- Floor and side walls of a duct that takes swarf-laden air from two grinding hoppers out of a machine.
- It lies on a steel deck and is welded to it. A flat lid 4 mm thick, welded on top, carries the hoppers.
- Datum: its closed end, over which a separate 2 mm plate is welded. The open end is 1,650 mm away, outside the machine's wall.
- There a bought rubber sleeve for 390 × 100 mm, measured over duct and lid, is clamped round it.
- A 2 mm partition gives each hopper its own channel. Both hoppers open into the same half of the trough, the first of them from 34 to 267 mm, the second from 794 to 1,027 mm. The partition starts at that half's side wall at 260 mm, reaches the middle at 460 mm and follows it to the open end.
- Each channel carries 1,750 m³/h, at 20 m/s or more so that swarf does not settle. Suction: about 1.5 kPa.
- Hot sparks and abrasive dust.
- 60 a year.

The sleeve fixes the outside at 390 × 100 mm, and the lid takes 4 mm of the height. That leaves a trough 390 mm wide and 96 mm high. In 2 mm sheet each half is 192 × 94 mm inside, where 1,750 m³/h runs at 27 m/s. That is above the 20 m/s asked, so swarf keeps moving wherever a hopper's air runs in its own half. Nearer the closed end the partition alone misses the need: just past the first hopper the air has about 374 mm of width and runs at only 14 m/s, so swarf can settle. So a second 2 mm strip, 94 mm high, is welded in before the lid goes on. It runs along the middle for 160 mm from the closed end, then slants beside the partition to the far side wall at 360 mm. Past the hopper the way is then nowhere wider than 220 mm, and the air runs at 23 m/s or more. Left open, the second hopper's half misses the need too: from 260 mm to that hopper at 794 mm it is a dead end, where no air runs and swarf can settle. So a flat 2 mm strip, 94 mm high, is welded across that half at 790 mm, from the partition to the side wall.

The trough is one piece of DC01, laser cut and folded twice along its 1,650 mm. The lower corners are then bends instead of welds: they cannot leak, and leave no bead for swarf to catch on. The top stays open, so that the partition and both strips can be welded in before the lid goes on.

Suction hardly loads it. On a side wall 94 mm high, 1.5 kPa gives under 3 MPa. The floor is drawn up, off the deck, but even across its full 386 mm that gives only 42 MPa, and DC01 yields at 140 MPa or more. It is painted after welding.

The model, in CadQuery:

```python
"""Dust duct."""

import math
import cadquery as cq

SKIN = 2  # thickness of the sheet
DUST_Y = (2310, 2700)
DUST_X = (-480, 1170)
DUST_H = 100
DUCT_LID_T = 4
GUIDE_X = (160, 360)  # the first hopper's strip leaves the middle here, and meets the far side wall there
STOP_X = 790  # a strip shuts the second hopper's half here, just short of that hopper
WELD = 0.5  # the strips run about so deep into floor and walls, as their welds do


def extent(pair):
    return pair[1] - pair[0]


DUST_L = extent(DUST_X)
DUST_WALL = DUST_H - DUCT_LID_T

half = extent(DUST_Y) / 2
strip_z = SKIN - WELD
strip_h = DUST_WALL - strip_z

# folded channel, inside bend radius equal to the sheet's thickness
inside = (
    cq.Workplane("XY", origin=(0, 0, SKIN))
    .box(DUST_L, 2 * (half - SKIN), DUST_WALL - SKIN, centered=(False, True, False))
    .edges("|X and <Z")
    .fillet(SKIN)
)
duct = (
    cq.Workplane("XY")
    .box(DUST_L, 2 * half, DUST_WALL, centered=(False, True, False))
    .edges("|X and <Z")
    .fillet(2 * SKIN)
    .cut(inside)
)

# keeps the first hopper's air fast
guide_y = half - SKIN - WELD
angle = math.atan2(guide_y, extent(GUIDE_X))
bend_x = GUIDE_X[0] - SKIN * math.tan(angle / 2)
mid_z = strip_z + strip_h / 2
guide = (
    cq.Workplane("XY", origin=(0, 0, strip_z))
    .polyline([
        (0, 0),
        (GUIDE_X[0], 0),
        (GUIDE_X[1], guide_y),
        (GUIDE_X[1] - SKIN * math.sin(angle), guide_y + SKIN * math.cos(angle)),
        (bend_x, SKIN),
        (0, SKIN),
    ])
    .close()
    .extrude(strip_h)
    .edges(cq.selectors.NearestToPointSelector((GUIDE_X[0], 0, mid_z)))
    .fillet(2 * SKIN)
    .edges(cq.selectors.NearestToPointSelector((bend_x, SKIN, mid_z)))
    .fillet(SKIN)
)

# ends at the partition
stop = cq.Workplane("XY", origin=(STOP_X - SKIN, strip_z - half, strip_z)).box(
    SKIN, half - strip_z, strip_h, centered=False
)

result = duct.union(guide).union(stop)
```
